- Encloses the electronics and motor leads of the right hip abduction drive, behind an exoskeleton wearer's pelvis.
- Datum: drive axis at its output face; x outward, y up, z to the rear.
- The drive's motor cap is 98 mm across. Its leads leave toward the middle of the body, pass x = -57 and turn outward above the drive, at z up to 47. On the same side a lug of the drive's housing reaches x = -60.5, from y = -18.5 to 18.5 and z = 6 to 26.
- Board stack: centred at (8, 100), with its sockets at the outward end, x = 58. The power socket is at z = 34 and the twin bus socket at z = 21.
- The base plate's inner face is at z = 6, with screws for plastic, 2.5 mm, at (51.5, 79), (-35, 79) and (-35, 121).
- The hip's yoke passes between drive and boards, from x = -10 outward, up to y = 70 and at z = 7.5 to 35.5. It turns 8 degrees either way on upright pins at x = 0, z = 21.5. The upper pin sits 9 mm deep in the drive's housing and ends at y = 69; only this cover keeps it from working out.
- A mirrored unit stands beside it, its axis 180 mm away. Both swing up to 21 degrees toward each other and must not touch.
- M6 button screws stand on the pelvis between the two units, with heads 10.5 mm across and up to z = 6.3. The nearest upper one is at (-83, 25) while the unit is upright.
- Knocks from chairs and hands. Two a year.

The leads leave on one side and the boards sit above, so the cover is an L that wraps the drive's inner side. Its underside at y = 72.5 passes 2.5 mm above the yoke. The upper pin can rise 3.5 mm before it meets the cover, and then still sits 5.5 mm deep. Such a shape would need a costly mould; at two a year it is sintered from PA12, with 1.8 mm walls.

The neighbour sets the inner corner. At 21 degrees a square corner at (-63.5, 127.5) would swing to 59 + 46 = 105 mm inward, past the middle at 90. The wall therefore slants from (-63.5, 80) to (-42, 127.5). Its worst point then reaches 59.3 + 28.7 = 88 mm, which leaves 4 mm between the two covers.

The screws on the pelvis set the rim. At 21 degrees the inner wall comes within 77.5 - 9.0 - 63.5 = 5.0 mm of a screw's axis, and the head's radius is 5.25 mm, so a square rim would touch it. The rim's outer edge is therefore bevelled along this wall, 1 mm in and 2 mm up. That leaves 5.0 + 1 - 5.25 = 0.75 mm at the rim, and more above it, where the domed head narrows. The rim keeps 0.8 mm of wall, with the base plate's edge close behind it.

The roof stands at 58 mm, clear of the leads, with bevelled edges and a lower step at its outer end. A round cut-out clears the motor cap by 0.3 mm. Three bosses with 2.1 mm pilots take the screws from the base plate. The end wall has windows for the plugs and two holes for a plug clamp's screws. The bus window ends at y = 115. Run on round the corner, it would leave a hole of 12 x 12.5 mm in the top wall, through which water or a dropped screw could reach the boards, and no lead needs it.

The model, in build123d:

```python
"""Rear cover R."""

import math
from functools import cache
from build123d import *

UNIT_R = 49
UNIT_H = 70
PLATE_Z = 3.5
PLATE_T = 2.5
HOUSING_Z = PLATE_Z + PLATE_T
BOX_W = 55
BOX_L = 100
WALL = 1.8
COVER_HOLES = [(21, 43.5), (21, -43), (-21, -43)]
END_HOLES = (-9, 9)
END_HOLE_Z = 11
POWER_Z = 34
BUS_Z = 21
REAR_BOX_AT, REAR_BOX_H, REAR_RECESS = (8, 100), 58, (36, 103, 47)
REAR_BOX = [(-63.5, -25), (-40, -25), (-16, 40), (-16, 72.5), (58, 72.5), (58, 127.5), (-42, 127.5), (-63.5, 80)]  # the inner corner slants, so that the two boxes stay apart at full abduction
RIM_BEVEL = (1, 2)  # width and height, along the inner wall: it passes the screw heads on the pelvis
CLEARANCE = {2: 2.4, 2.5: 2.9, 3: 3.4, 4: 4.5, 5: 5.5, 6: 6.6, 8: 9}
UP = (0, 1, 0)
REAR = (-1, 0, 0)
OUT = (0, 0, 1)
IN = (0, 0, -1)
ON_PLANE = (Align.CENTER, Align.CENTER, Align.MIN)
FROM_CORNER = (Align.MIN, Align.MIN, Align.MIN)


def at(x, y, z, facing=OUT):
    """A place on a face; holes go in and screws point against `facing`."""
    return Plane((x, y, z), z_dir=facing).location


def outline(points, mode=Mode.ADD):
    """A polygon in the open sketch, whichever way its corners are listed."""
    turn = sum(a[0] * b[1] - a[1] * b[0] for a, b in zip(points, [*points[1:], points[0]]))
    return Polygon(*(points if turn > 0 else points[::-1]), align=None, mode=mode)


def corners(sketch, inside):
    """The inside or the outside corners of a sketch."""
    found = []
    for face in sketch.sketch_local.faces():
        for vertex in face.vertices():
            point = vertex.center()
            ways = [e % 0 if (e @ 0 - point).length < 1e-4 else -(e % 1) for e in face.edges() if min((e @ 0 - point).length, (e @ 1 - point).length) < 1e-4]
            if len(ways) == 2 and (ways[0] + ways[1]).length > 0.05 and face.is_inside(point + (ways[0] + ways[1]).normalized() * 0.2) != inside:
                found.append(vertex)
    return found


def broken(profile):
    """A lathe profile of (r, z); a third number chamfers that corner."""
    points = []
    for k, corner in enumerate(profile):
        here = Vector(*corner[:2])
        beside = [Vector(*profile[i % len(profile)][:2]) for i in (k - 1, k + 1)]
        points += [here + (other - here).normalized() * corner[2] for other in beside] if len(corner) > 2 else [here]
    return [(p.X, p.Y) for p in points]


def turned(profile, mode=Mode.ADD):
    """Revolves a lathe profile about z in the open part."""
    with BuildSketch(Plane.XZ) as section:
        outline(broken(profile))
    return revolve(section.sketch, Axis.Z, mode=mode)


def block(x, y, z, mode=Mode.ADD):
    """A box between two values on each axis, in the open part."""
    with Locations((x[0], y[0], z[0])):
        Box(x[1] - x[0], y[1] - y[0], z[1] - z[0], align=FROM_CORNER, mode=mode)


@cache
def lathe_part(*profile):
    with BuildPart() as piece:
        turned(profile)
    return piece.part


def holes(places, d, depth):
    with Locations(*places):
        add(lathe_part((0, 0), (d / 2, 0), (d / 2, -depth), (0, -depth)), mode=Mode.SUBTRACT)


REAR_BOX_PLACE = Pos(*REAR_BOX_AT) * Rot(0, 0, -90)
SIDE_VIEW = Plane((0, 0, 0), x_dir=OUT, z_dir=REAR)  # sketches of (z, y)


@cache
def rear_box_plan(inset):
    with BuildSketch() as plan:
        outline(REAR_BOX)
        fillet([v for v in corners(plan, inside=False) if math.hypot(v.X, v.Y) > UNIT_R], 5)
        if inset:
            offset(amount=-inset, kind=Kind.INTERSECTION)
    return plan.sketch


def cover_features(box):
    """Screw bosses, socket windows and the seat round the barrel, in the open cover."""
    with Locations(box):
        for x, y in COVER_HOLES:
            with Locations((x, y, HOUSING_Z)):
                Cylinder(3.3, 10, align=ON_PLANE)
            block(sorted((x, math.copysign(BOX_W / 2 - 1, x))), (y - 2.5, y + 2.5), (HOUSING_Z, HOUSING_Z + 10))
        block((-13, 13), (BOX_L / 2 - 3, BOX_L / 2 + 1), (POWER_Z - 5, POWER_Z + 5.5), Mode.SUBTRACT)
        block((-15, 15), (BOX_L / 2 - 12, BOX_L / 2 + 1), (BUS_Z - 7, BUS_Z + 5.5), Mode.SUBTRACT)
    holes([box * at(x, y, HOUSING_Z, IN) for x, y in COVER_HOLES], 2.1, 10)
    holes([box * at(x, BOX_L / 2, END_HOLE_Z, UP) for x in END_HOLES], CLEARANCE[2.5], WALL)
    Cylinder(UNIT_R + 0.3, 2 * UNIT_H, align=ON_PLANE, mode=Mode.SUBTRACT)


def rear_box_body(inset):
    roof = REAR_BOX_H - inset
    with BuildPart() as body:
        with BuildSketch(Plane.XY.offset(PLATE_Z - inset)):
            add(rear_box_plan(inset))
        extrude(amount=REAR_BOX_H - PLATE_Z, dir=OUT)
        with BuildSketch(SIDE_VIEW):
            top = REAR_BOX[5][1] - inset
            outline([(roof - 11 + inset / 2, top + 1), (roof + 1, top + 1), (roof + 1, top - 11 + inset / 2)])
        extrude(amount=100, both=True, mode=Mode.SUBTRACT)
        with BuildSketch(Plane.XZ):
            side = REAR_BOX[0][0] + inset
            outline([(side - 1, roof - 9 + inset / 2), (side - 1, roof + 1), (side + 9 - inset / 2, roof + 1)])
        extrude(amount=150, both=True, mode=Mode.SUBTRACT)
        x, y, z = REAR_RECESS
        block((x - inset, BOX_L), (0, y + inset), (z - inset, REAR_BOX_H), Mode.SUBTRACT)
    return body.part


@cache
def make_rear_cover_r():
    with BuildPart() as cover:
        add(rear_box_body(0))
        add(rear_box_body(WALL), mode=Mode.SUBTRACT)
        side, (width, height) = REAR_BOX[0][0], RIM_BEVEL
        with BuildSketch(Plane.XZ):
            outline([(side + 1.5 * width, PLATE_Z - height / 2), (side - width, PLATE_Z - height / 2), (side - width, PLATE_Z + 2 * height)])
        extrude(amount=150, both=True, mode=Mode.SUBTRACT)
        x, y = COVER_HOLES[1]
        with Locations(REAR_BOX_PLACE):
            block((x - 3.3, BOX_W / 2 - 1), (y - 3.3, y + 3.3), (HOUSING_Z, REAR_BOX_H - 1))
        cover_features(REAR_BOX_PLACE)
    return cover.part


result = make_rear_cover_r()
```
